- Job: the outer forearm shell of a powered prosthetic hand. It joins the wrist to the liner on the limb and houses the battery.
- Datum: centre of the wrist rim; distances run toward the elbow.
- Outside: follows the scan of the wearer's sound arm, about 53 mm across at the rim, 61 at 87 mm, 75 at 180 mm.
- Wrist ring, bonded in: 48 mm diameter to 10 mm deep, then 45 mm to 14 mm.
- Battery: 34 x 12.5 x 53 mm, from 46 to 99 mm, centred 7 mm toward the back of the arm. It goes in from the elbow and must come out again.
- Switch housing: oval cup, 20.6 x 18 mm and 6.8 mm deep, on the palm side at 46.5 mm.
- Liner: bears inside at 109 to 112 mm with up to 605 N, and has six radial M3 threads at 169 mm: at front and back, and 45 degrees to either side of each.
- Two electrodes in the liner, at 136 mm front and back, must not lift off their seats.
- Worn daily against sweat. 300 a year, each to a different scan.

No two shells are alike, so a mould would be used only once. The shell is powder printed in PA12 straight from the scan, then painted.

The general wall is 2.1 mm. Round the wrist ring the shell stays solid out to the skin and is stepped to 48.2 and 45.2 mm, which leaves 0.1 mm a side for adhesive. The oval cup passes through the wall into the hollow; its rim is flat and the arm is round, so the skin swells smoothly up to it.

Printing also makes the battery holder free of extra pieces: two side channels guide the pack with 0.25 mm of play, and two sprung tongues, 1.5 mm thick, snap 0.75 mm under its end. Pressed apart, they let it out toward the elbow.

A rib inside stands 0.25 mm behind each electrode and keeps it on its seat. At the brim, six 3.4 mm holes with flat 6.2 mm seats take button-head M3 screws into the liner. The elbow edge is cut to a curve, and the rim's edge is rounded by 0.9 mm.

The part in FreeCAD (millimetres):

```python
"""Outer socket. Its origin is the centre of the wrist rim; z points to the hand, so the elbow lies at negative z, and y to the back of the arm."""

import FreeCAD as App
import Part
from FreeCAD import Vector

X, Y, Z = Vector(1, 0, 0), Vector(0, 1, 0), Vector(0, 0, 1)


def place(turn, at, axis, tilt):
    """A placement tilted about an axis, moved, then turned about z."""
    return App.Placement(Vector(), App.Rotation(Z, turn)) * App.Placement(at, App.Rotation(axis, tilt))


RIM = 215  # length of the body before its elbow edge is cut
SOCKET = [(26.3, 0), (26.1, -14), (26.3, -30), (27, -46), (28.4, -65), (30.6, -87), (33.6, -112), (36.2, -140), (37.5, -180), (37.9, -RIM)]  # radius, z
RING_R = 24
RING_BOTTOM = -14
SOCKET_T = 2.1
PORT = place(-11, Vector(0, -27.6, -46.5), X, 87)
BEZEL = (11.3, 10)
CUP = (10.3, 9)
PACK, PACK_AT, PRINT_PLAY = (34, 12.5, 53), (0, 7, -99), 0.25
ELECTRODE = (18, 27, 9.5)
ELECTRODE_AT = (21.6, -136)
OUTER_BRIM = [(-45, -177.5), (-30, -178), (-16, -177), (0, -176.5), (14, -177.5), (31, -182.5), (45, -182.5)]
BRIM_SCREWS = (45, 90, 135, 225, 270, 315)
BRIM_SCREW_AT = (37.1, -169)
BRIM_SCREW_D = 3


def curved(points, *corners):
    """A face between a smooth line and straight edges."""
    line = Part.BSplineCurve()
    line.interpolate(points)
    straight = Part.makePolygon([points[-1], *corners, points[0]])
    return Part.Face(Part.Wire([line.toShape(), *straight.Edges]))


def socket_body(wall=0.0):
    side = [Vector(0, r - wall, z) for r, z in SOCKET]
    return curved(side, Vector(0, 0, -RIM), Vector(0, 0, 0)).revolve(Vector(), Z, 360)


def block(x0, x1, y0, y1, z0, z1):
    return Part.makeBox(x1 - x0, y1 - y0, z1 - z0, Vector(x0, y0, z0))


def turned(points):
    """A half section (radius, z), revolved."""
    corners = [Vector(r, 0, z) for r, z in points]
    return Part.Face(Part.makePolygon(corners + corners[:1])).revolve(Vector(), Z, 360)


def port_ellipse(rx, ry, depth=0.0):
    """An ellipse round the axis of the port."""
    if ry > rx:
        ends = Vector(0, ry, depth), Vector(-rx, 0, depth)
    else:
        ends = Vector(rx, 0, depth), Vector(0, ry, depth)
    curve = Part.Ellipse(ends[0], ends[1], Vector(0, 0, depth))
    return Part.Wire(curve.toShape()).transformed(PORT.toMatrix())


PAST_ELBOW = [(45, -RIM - 10), (-45, -RIM - 10)]
BRIM_SEATS = [place(a, Vector(BRIM_SCREW_AT[0], 0, BRIM_SCREW_AT[1]), Y, 90) for a in BRIM_SCREWS]
ELECTRODES = [place(a, Vector(0, -ELECTRODE_AT[0], ELECTRODE_AT[1]), X, 76) for a in (0, 180)]

skin, room = socket_body(), socket_body(SOCKET_T)
(w, t, h), (_, y, z) = PACK, PACK_AT
side = w / 2 + PRINT_PLAY

socket = skin.makeFillet(0.9, [e for e in skin.Edges if e.BoundBox.ZMin > -0.01])

# the swell round the receptacle
swell = [
    port_ellipse(BEZEL[0] + more * 0.75, BEZEL[1] + more * 2, depth)
    for depth, more in ((-8.5, 7.5), (-3.6, 4.6), (-1.2, 2), (0, 0.3))
]
socket = socket.fuse(Part.makeLoft(swell, True, False, False, 8)).removeSplitter()

rails = [block(*sorted((s * (w / 2 - 2), s * 40)), y - t / 2 - 1.7, y + t / 2 + 1.7, z + 15, z + h + 1.7) for s in (1, -1)]
socket = socket.cut(room.cut([block(-40, 40, -40, 40, RING_BOTTOM, 1), *rails]))
socket = socket.cut(block(-side, side, y - t / 2 - PRINT_PLAY, y + t / 2 + PRINT_PLAY, z, z + h + PRINT_PLAY))
socket = socket.cut(block(-40, 40, y - t / 2 + 1.5, y + t / 2 - 1.5, z, z + h + 3).common(socket_body(SOCKET_T + 0.3)))

tongue = [(0, 18), (0, 0), (-1, 0), (-1, -1), (0.4, -3.5), (1.5, -3.5), (1.5, 18)]
for s in (1, -1):  # two tongues snap under the pack
    socket = socket.fuse(block(*sorted((s * side, s * (side + 2))), y - t / 2 - 1, y + t / 2 + 1, z + 15, z + 20))
    corners = [Vector(s * (side + a), y - 3, z + b) for a, b in tongue]
    socket = socket.fuse(Part.Face(Part.makePolygon(corners + corners[:1])).extrude(Vector(0, 6, 0)))
for seat in ELECTRODES:  # a rib keeps each electrode on its seats
    rib = block(-2, 2, -9, 9, ELECTRODE[2] - 0.6 + PRINT_PLAY, 20).transformed(seat.toMatrix())
    socket = socket.fuse(rib.common(socket_body(SOCKET_T / 2)))
socket = socket.removeSplitter()

socket = socket.cut(turned([(0, 1), (RING_R + 0.1, 1), (RING_R + 0.1, -10.2), (22.6, -10.2), (22.6, -15), (0, -15)]))
cup = Part.Face(port_ellipse(CUP[0] + 0.2, CUP[1] + 0.2))
socket = socket.cut(cup.extrude(PORT.Rotation.multVec(Vector(0, 0, -9))))

brim = curved([Vector(-50, b, c) for b, c in OUTER_BRIM], *[Vector(-50, b, c) for b, c in PAST_ELBOW])
socket = socket.cut(brim.extrude(Vector(100, 0, 0)))
for seat in BRIM_SEATS:
    out = seat.Rotation.multVec(Z)
    socket = socket.cut(Part.makeCylinder(BRIM_SCREW_D + 0.1, 1, seat.Base, out))
    socket = socket.cut(Part.makeCylinder((BRIM_SCREW_D + 0.4) / 2, 4, seat.Base, -out))

result = socket
Part.show(result)
```
